A tracked robot climbs on two swinging arms, each with its own short track belt. I need that belt, 240 a year.

It runs round a driven wheel of 146 mm and a smooth tip wheel of 76 mm, both 34 mm wide, with axles 272 mm apart and 2.5 mm of adjustment either way. The driven wheel has 48 round-bottomed grooves of 2.7 mm radius. A solid block fills the space between the wheels and stands 6.5 mm inside the belt's inner line. Measured from the wheels' middle plane, there is 25.5 mm of room toward the robot and 24.5 mm away from it.

The belt has to pull 330 N at the drive's peak and bite on stair edges. It must stay on the wheels when the robot turns on the spot, and keep its pitch, wet or dry, from -20 to 45 °C.

Rubber alone would stretch out of pitch under 330 N, so an endless aramid weave, 39 mm wide and 1 mm thick, lies in the middle of the 5 mm band. The belt is pressed and cured round it in a two-part mould. Winding noses on the core hold the weave taut on the pitch line while the rubber flows, and each leaves a 1.2 mm slot between two teeth.

The 48 grooves give a pitch of 9.89 mm at the weave, and 93 teeth close the loop. The teeth are half-round, 2.2 mm in radius, which leaves 0.5 mm of play in the grooves.

The band is 42 mm wide. Lugs along both edges reach 5 mm inward beside the wheels, 0.5 mm off them and 1.5 mm clear of the block. They stand at every third tooth, staggered from edge to edge so that the mould can open. Outside, 23 cleats 7 mm high catch the stairs, with two low ribs between each pair.

The model, in CadQuery:

```python
"""Flipper belt."""

import math
import cadquery as cq

WHEEL_R = 73
WHEEL_W = 34
WHEEL_GROOVES = 48
BELT_T, TOOTH_R, CLEAT_H, BELT_PLAY = 5, 2.2, 7, 0.05
FLIPPER_BELT_W, FLIPPER_TEETH, FLIPPER_CLEATS = 42, 93, 23
FLIPPER_L = 272
FLIPPER_DOWN = 22
TIP_R = 38


def sin(a):
    return math.sin(math.radians(a))


def cos(a):
    return math.cos(math.radians(a))


def polar(r, a, x=0, y=0):
    return (x + r * cos(a), y + r * sin(a))


def laps(wheels):
    """The way round circles (x, y, r), counter-clockwise: for each, the angles at which it is met and left."""
    leave = []
    for (x, y, r), (u, v, s) in zip(wheels, wheels[1:] + wheels[:1]):
        leave.append(math.degrees(math.atan2(v - y, u - x) - math.acos((r - s) / math.hypot(u - x, v - y))))
    return [(leave[k - 1], leave[k - 1] + (leave[k] - leave[k - 1]) % 360) for k in range(len(wheels))]


def around(sketch, wheels, grow=0):
    """Draws the outline of a band round circles (x, y, r) on a workplane."""
    for k, ((x, y, r), (a, b)) in enumerate(zip(wheels, laps(wheels))):
        start, middle, end = (polar(r + grow, t, x, y) for t in (a, (a + b) / 2, b))
        sketch = sketch.lineTo(*start) if k else sketch.moveTo(*start)
        sketch = sketch.threePointArc(middle, end)
    return sketch.close()


def placed(part, places):
    """Copies of a part at places (x, y, outward angle)."""
    solids = part.solids().vals()
    copies = [solid.moved(cq.Location((x, y, 0), (0, 0, 1), a)) for x, y, a in places for solid in solids]
    return cq.Workplane(obj=cq.Compound.makeCompound(copies))


ON_WHEEL, ON_TEETH = WHEEL_R + BELT_PLAY, TOOTH_R + BELT_PLAY
FLIPPER_LOOP = [(0, 0, ON_WHEEL), (FLIPPER_L, 0, TIP_R + ON_TEETH)]


def stations(loop, count, first):
    """Even places (x, y, outward angle) round a belt's inside, spaced along its cords; the first lies at that angle on the first wheel."""
    cord, runs, turns = BELT_T / 2, [], laps(loop)
    for k, ((x, y, r), (a, b)) in enumerate(zip(loop, turns)):
        u, v, s = loop[(k + 1) % len(loop)]
        runs += [(math.radians(b - a) * (r + cord), (x, y, r, a), (x, y, r, b)), (math.dist(polar(r, b, x, y), polar(s, b, u, v)), (x, y, r, b), (u, v, s, b))]
    total, out = sum(run[0] for run in runs), []
    for k in range(count):
        s = (math.radians((first - turns[0][0]) % 360) * (loop[0][2] + cord) + k * total / count) % total
        for length, start, end in runs:
            if s <= length:
                x, y, r, a = (p + (q - p) * s / length for p, q in zip(start, end))
                out.append((*polar(r, a, x, y), a))
                break
            s -= length
    return out


CLEAT = [(BELT_T - 1, -4), (BELT_T + CLEAT_H, -2.5), (BELT_T + CLEAT_H, 2.5), (BELT_T - 1, 4)]
TREAD = [(BELT_T - 1, -3), (BELT_T + 1, -2.2), (BELT_T + 1, 2.2), (BELT_T - 1, 3)]  # two low ribs lie between two cleats
LUG_Z, CORD_T, CORD_EDGE = WHEEL_W / 2 + 0.5, 1, 3
NOSE_W, NOSE_START, NOSE_RAMP = 1.2, 2, 5  # the mould's core has a winding nose between every two teeth, ramped where its halves meet
FLIPPER_PHASE = 180 - FLIPPER_DOWN + 3 * 360 / WHEEL_GROOVES


def belt(loop, width, teeth, cleats, first):
    """The band with its inner teeth and its cleats."""
    edge = cq.Workplane("XY", origin=(0, 0, -width / 2))
    band = around(around(edge, loop, BELT_T), loop).extrude(width)
    inner_teeth = (
        cq.Workplane("XY", origin=(0, 0, -width / 2))
        .pushPoints([(x, y) for x, y, _ in stations(loop, teeth, first)])
        .circle(TOOTH_R)
        .extrude(width)
    )
    cleat = (
        cq.Workplane("XY", origin=(0, 0, -width / 2))
        .polyline(CLEAT)
        .close()
        .extrude(width)
        .edges("|Y and >X")
        .chamfer(3)
    )
    tread = cq.Workplane("XY", origin=(0, 0, -width / 2)).polyline(TREAD).close().extrude(width)
    return (
        band.union(inner_teeth)
        .union(placed(cleat, stations(loop, cleats, first)))
        .union(placed(tread, [place for k, place in enumerate(stations(loop, 3 * cleats, first)) if k % 3]))
        .cut(carcass(loop, width))
        .cut(placed(winding_nose(width), stations(loop, 2 * teeth, first)[1::2]))
    )


def winding_nose(width):
    """The weave is drawn taut over the noses, which hold it on the pitch line while the rubber flows; each leaves this slot."""
    cord = (BELT_T - CORD_T) / 2 + 0.01
    nose = cq.Workplane("XZ", origin=(0, NOSE_W / 2, 0))
    for s in (-1, 1):
        nose = nose.polyline([(-0.3, s * NOSE_START), (cord, s * (NOSE_START + NOSE_RAMP)), (cord, s * width / 2), (-0.3, s * width / 2)]).close()
    return nose.extrude(NOSE_W)


def carcass(loop, width):
    """The endless open aramid weave in the middle of a band; the rubber strikes through it."""
    edge = cq.Workplane("XY", origin=(0, 0, -width / 2))
    return around(around(edge, loop, (BELT_T + CORD_T) / 2), loop, (BELT_T - CORD_T) / 2).extrude(width - CORD_EDGE)


def guide_lugs(s):
    """They run beside the wheels, on every third tooth; those of the two edges are staggered, so that the mould opens."""
    lug = (
        cq.Workplane("XY", origin=(0, 0, s * LUG_Z))
        .polyline([(1, -4), (1, 4), (-5, 2.5), (-5, -2.5)])
        .close()
        .extrude(s * (FLIPPER_BELT_W / 2 - LUG_Z))
    )
    return placed(lug, stations(FLIPPER_LOOP, FLIPPER_TEETH, FLIPPER_PHASE)[int(s < 0)::3])


track = belt(FLIPPER_LOOP, FLIPPER_BELT_W, FLIPPER_TEETH, FLIPPER_CLEATS, FLIPPER_PHASE)
for s in (-1, 1):
    track = track.union(guide_lugs(s))

result = track
```
